At the heart of a three-finger gripper, one upright gear turns the push of two racks into equal motion of three gear trains. Heights are from the underside of its lower bearing.

- Racks: module 2, 20°, pitch lines 18 mm either side of the axis, teeth from about 6.5 to 29.5. Each pushes with up to 770 N.
- Idlers: three, 43 teeth, centres 61 mm away and 120° apart, teeth from 45 to 57. If one finger is blocked, its idler takes 1,231 N alone.
- All three trains are built alike and must stand at equal angles.
- Bearings: 15 x 28 x 7 at 0 to 7 and at 59 to 66, inner rings 19.2 across. The shaft turns in them by 144°, to and fro.
- The surrounding well is 42 mm across. The gear is lowered in between the racks.
- 150 a year, greased for life.

Racks and idlers lie at different heights but share one axis, so one long gear serves both. A pitch radius of 18 at module 2 gives 18 teeth. That number divides by three, so each idler meets the same tooth position.

The teeth run from 8 to 58 and are 40 across the tips, 1 mm clear of the well. Hobbing cuts the full length in one pass. The ends have 1 mm chamfers, which help the gear slide into mesh.

The blocked finger is the hard case: 1,231 / (12 x 2 x 0.31) = 165 MPa at the root. Case-hardened 16MnCr5 has ample reserve and a wear-resistant flank.

Both journals are ground after hardening to 15.01, tight in the turning inner rings. Short shoulders, 17.5 across, touch only those rings and hold the teeth 1 mm off the bearings.

The part in build123d (millimetres):

```python
"""Pinion."""

import math
from build123d import *

LEAD = 0.5
MODULE, PRESSURE_ANGLE, BACKLASH = 2, 20, 0.09  # teeth thinned to DIN 3967 cd25
PINION_TEETH = 18
Z_CEILING = 66
TOOTH_LEAD = 1  # chamfer on the ends of the teeth, which slide into mesh
B6902 = (15, 28, 7, 19.2)
JOURNAL_FIT = 0.01
Z_PINION_BEARING = 7
RACK_PITCH = math.pi * MODULE
PINION_SHOULDER_D, PINION_SHOULDER_L = 17.5, 1


def polar(radius, angle):
    return radius * math.cos(math.radians(angle)), radius * math.sin(math.radians(angle))


class Turned(BasePartObject):
    """A profile of (radius, z) points, revolved about Z."""

    def __init__(self, profile, mode=Mode.ADD):
        section = Face(Wire.make_polygon([(r, 0, z) for r, z in profile]))
        super().__init__(Solid.revolve(section, 360, Axis.Z), mode=mode)


class GearTeeth(BaseSketchObject):
    """An involute spur gear with a tooth on +X, and the root that a hob to ISO 53 leaves."""

    def __init__(self, teeth):
        pitch_r, alpha, step = MODULE * teeth / 2, math.radians(PRESSURE_ANGLE), 360 / teeth
        tip_r, root_r, hob_r = pitch_r + MODULE, pitch_r - 1.25 * MODULE, 0.38 * MODULE
        depth = pitch_r - root_r - hob_r
        aside = RACK_PITCH / 4 + BACKLASH / 2 - depth * math.tan(alpha) - hob_r / math.cos(alpha)

        def involute(r):
            beta = math.acos(pitch_r * math.cos(alpha) / r)
            return r, math.degrees((RACK_PITCH / 2 - BACKLASH) / (2 * pitch_r) + math.tan(alpha) - alpha - math.tan(beta) + beta)

        def trochoid(slope):
            rolled = depth / math.tan(slope)
            x, y = pitch_r - depth - hob_r * math.sin(slope), rolled + hob_r * math.cos(slope)
            return math.hypot(x, y), step / 2 - math.degrees(math.atan2(y, x) - (rolled - aside) / pitch_r)

        root = [trochoid(alpha + (math.pi / 2 - alpha) * k ** 2 / 25) for k in range(6)]
        flank = [root[0]] + [involute(root[0][0] + (tip_r - root[0][0]) * k / 6) for k in range(1, 7)]
        edges = []
        for at in (step * k for k in range(teeth)):
            edges += [Edge.make_spline([Vector(*polar(r, at + side * a)) for r, a in curve]) for side in (-1, 1) for curve in (root, flank)]
            edges.append(Edge.make_three_point_arc(*(polar(tip_r, at + side * flank[-1][1]) for side in (-1, 0, 1))))
            edges.append(Edge.make_three_point_arc(*(polar(root_r, at + a) for a in (root[-1][1], step / 2, step - root[-1][1]))))
        super().__init__(Face(Wire(edges)))


def tooth_ends(teeth, low, high):
    """The blank that a gear's teeth are cut in, with its two chamfers."""
    r, over = MODULE * (teeth / 2 + 1) - TOOTH_LEAD, 2 * TOOTH_LEAD
    return [(0, low), (r, low), (r + over, low + over), (r + over, high - over), (r, high), (0, high)]


PINION_L = Z_CEILING + B6902[2] - Z_PINION_BEARING
PINION_FACE = (B6902[2] + PINION_SHOULDER_L, PINION_L - B6902[2] - PINION_SHOULDER_L)


def pinion_profile(body):
    """body: the points from the lower face of the teeth to the upper one."""
    journal, shoulder, (low, high) = (B6902[0] + JOURNAL_FIT) / 2, PINION_SHOULDER_D / 2, PINION_FACE
    return [(journal - LEAD, 0), (journal, LEAD), (journal, B6902[2]), (shoulder, B6902[2]), (shoulder, low), *body, (shoulder, high),
            (shoulder, PINION_L - B6902[2]), (journal, PINION_L - B6902[2]), (journal, PINION_L - LEAD), (journal - LEAD, PINION_L)]


low, high = PINION_FACE
with BuildPart() as pinion:
    with BuildSketch(Plane.XY.offset(low)):
        GearTeeth(PINION_TEETH)
    extrude(amount=high - low, dir=(0, 0, 1))
    Turned(tooth_ends(PINION_TEETH, low, high), Mode.INTERSECT)
    Turned([(0, 0), *pinion_profile([]), (0, PINION_L)])

result = pinion.part
```
